The battery of a small quadcopter rides on this deck, held by a 15 mm strap; together they load it with 30 N. From the flight board's centre, with y rearward, it rests on brackets with M2 screws at (±12.9, −36.5) mm and on posts with M2 screws at (±9, 37). The brackets rise in front of it from y = −40.5. A video transmitter hangs below on a 20 or 25.5 mm M2 square about the centre. A camera 20 mm square tilts beneath the front edge, about an axis at y = −38.5, 9.8 mm below the deck's underside. Propellers of 71 mm turn at (±55, −37.5) and (±55, 41.5) and need 3 mm of clearance. Nothing may stand up under the battery. The workshop cuts sheet but has none of carbon fibre; the yearly need is 500.

With supports 73.5 mm apart, 30 N in the middle gives 551 N mm. A strip 26 mm wide and 3 mm thick carries that at 551 / 39 = 14 MPa, or about 15 MPa once its edges are bevelled for the strap. That is well within phenolic laminate, so I rout the deck from 3 mm sheet.

An upright camera reaches 10 mm above its axis, 0.2 mm more than there is. A pocket 1.8 mm deep in the underside gives 1.6 mm of clearance and leaves 1.2 mm of sheet. When the camera tilts, its lens rises into a notch in the front edge. The notch is too narrow for the 20 mm housing, whose upper corners turn in the pocket. Its roof is 11.6 mm above the axis, so they clear it if the housing reaches no more than 5.8 mm in front of the axis.

The widest point is 16 mm from the centreline, which leaves 3.4 mm to the propellers. Lobes round the 25.5 mm holes end the waist and keep the strap in place, and 1.6 mm bevels below spare it a sharp edge. Every hole is countersunk from above, so the heads lie flush under the battery.

The part in CadQuery (millimetres):

```python
"""Top plate."""

import cadquery as cq

CLEAR_D, SINK_D = 2.2, 4
TOP_T = 3
EDGE = 0.4  # chamfer round the plate's upper edge
BOARD_SQUARE, SMALL_SQUARE = 25.5, 20  # the standard M2 patterns of flight boards and video transmitters
POST_X, POST_Y = 9, 37
CHEEK_X = 12.9
CHEEK_Y = -30
CHEEK_TOP_SCREW = -6.5  # the brackets' screws, from CHEEK_Y
TAIL_NOTCH_R = 10
TAIL_NOTCH_Y = 37.8
FRONT_X, WAIST_X, REAR_X = 14, 13, 11  # half widths
TOP_OUTLINE = [(5.6, -31.3, 1.5), (10.2, -40.3, 1.5), (FRONT_X, -40.3, 2), (16, -37.3, 2), (16, -31.6, 2), (FRONT_X, -28.6, 3),
               (FRONT_X, -BOARD_SQUARE / 2, 0), (WAIST_X, -BOARD_SQUARE / 2, 0), (WAIST_X, BOARD_SQUARE / 2, 0),
               (REAR_X, BOARD_SQUARE / 2, 0), (REAR_X, POST_Y, 0)]
TOP_LOBE_R, TOP_TAIL_LOBE_R = 3, 3.8
TOP_BLENDS = [((FRONT_X, -15.5), 2), ((WAIST_X, -10), 2), ((WAIST_X, 10), 2), ((REAR_X, 15), 4.5), ((REAR_X, 34), 3)]
SPARE_HOLE_Y = -32.3
STRAP_BEVEL, STRAP_W = 1.6, 15  # under the waist, for a 15 mm battery strap
RELIEF_DEPTH = 1.8  # headroom for the tilted camera's upper corners
RELIEF_Y, RELIEF_W, RELIEF_L, RELIEF_R = -35.5, 21.4, 14, 1.7


def both_sides(points):
    return [(side * x, y) for x, y in points for side in (1, -1)]


def square(size):
    return both_sides([(size / 2, -size / 2), (size / 2, size / 2)])


POSTS = both_sides([(POST_X, POST_Y)])
TOP_SCREWS = both_sides([(CHEEK_X, CHEEK_Y + CHEEK_TOP_SCREW)]) + POSTS
TOP_HOLES = TOP_SCREWS + square(BOARD_SQUARE) + square(SMALL_SQUARE) + both_sides([(CHEEK_X, SPARE_HOLE_Y)])


def blend(sketch, places):
    """Rounds the corner of the sketch that lies nearest to each place."""
    for (x, y), radius in places:
        sketch = sketch.reset().vertices(cq.selectors.NearestToPointSelector((x, y, 0))).fillet(radius)
    return sketch.reset()


def outline(corners):
    """A sketch through (x, y, corner radius)."""
    points = [(x, y) for x, y, _ in corners]
    sketch = cq.Sketch().polygon(points + points[:1])
    return blend(sketch, [((x, y), radius) for x, y, radius in corners if radius])


def symmetric(corners):
    """The whole of an outline whose +x half is given."""
    return corners + [(-x, y, r) for x, y, r in reversed(corners) if x]


def on_both_sides(places):
    return [((side * x, y), radius) for (x, y), radius in places for side in (1, -1)]


def tail_sketch(lobe_radius):
    """The two lobes round the posts and the hollow between them."""
    notch_y = TAIL_NOTCH_Y + TAIL_NOTCH_R
    tail = (
        cq.Sketch()
        .push(POSTS)
        .circle(lobe_radius)
        .reset()
        .push([(0, POST_Y)])
        .rect(2 * POST_X, 2 * lobe_radius)
        .reset()
        .push([(0, notch_y)])
        .circle(TAIL_NOTCH_R, mode="s")
        .reset()
        .clean()
    )
    return blend(tail, on_both_sides([((POST_X - lobe_radius / 2, POST_Y + lobe_radius), lobe_radius)]))


def top_sketch():
    plate = (
        outline(symmetric(TOP_OUTLINE))
        .face(tail_sketch(TOP_TAIL_LOBE_R))
        .push(square(BOARD_SQUARE))
        .circle(TOP_LOBE_R)
        .reset()
        .clean()
    )
    return blend(plate, on_both_sides(TOP_BLENDS))


relief = (
    cq.Workplane("XY", origin=(0, RELIEF_Y, 0))
    .rect(RELIEF_W, RELIEF_L)
    .extrude(RELIEF_DEPTH)
    .edges("|Z")
    .fillet(RELIEF_R)
)
strap_bevel = (
    cq.Workplane("XZ")
    .polyline([(-STRAP_BEVEL, 0), (STRAP_BEVEL, 0), (0, STRAP_BEVEL)])
    .close()
    .extrude(STRAP_W / 2, both=True)
)
cone = cq.Solid.makeCone(STRAP_BEVEL, 0, STRAP_BEVEL)
bevel_ends = cq.Workplane("XY").rarray(2 * WAIST_X, STRAP_W, 2, 2).eachpoint(lambda loc: cone.moved(loc))

plate = (
    cq.Workplane("XY")
    .placeSketch(top_sketch())
    .extrude(TOP_T)
    .faces(">Z")
    .edges()
    .chamfer(EDGE)
    .faces(">Z")
    .workplane(origin=(0, 0, 0))
    .pushPoints(TOP_HOLES)
    .cskHole(CLEAR_D, SINK_D, 90)
    .cut(relief)
    .cut(strap_bevel.translate((WAIST_X, 0, 0)))
    .cut(strap_bevel.translate((-WAIST_X, 0, 0)))
    .cut(bevel_ends)
)

result = plate
```
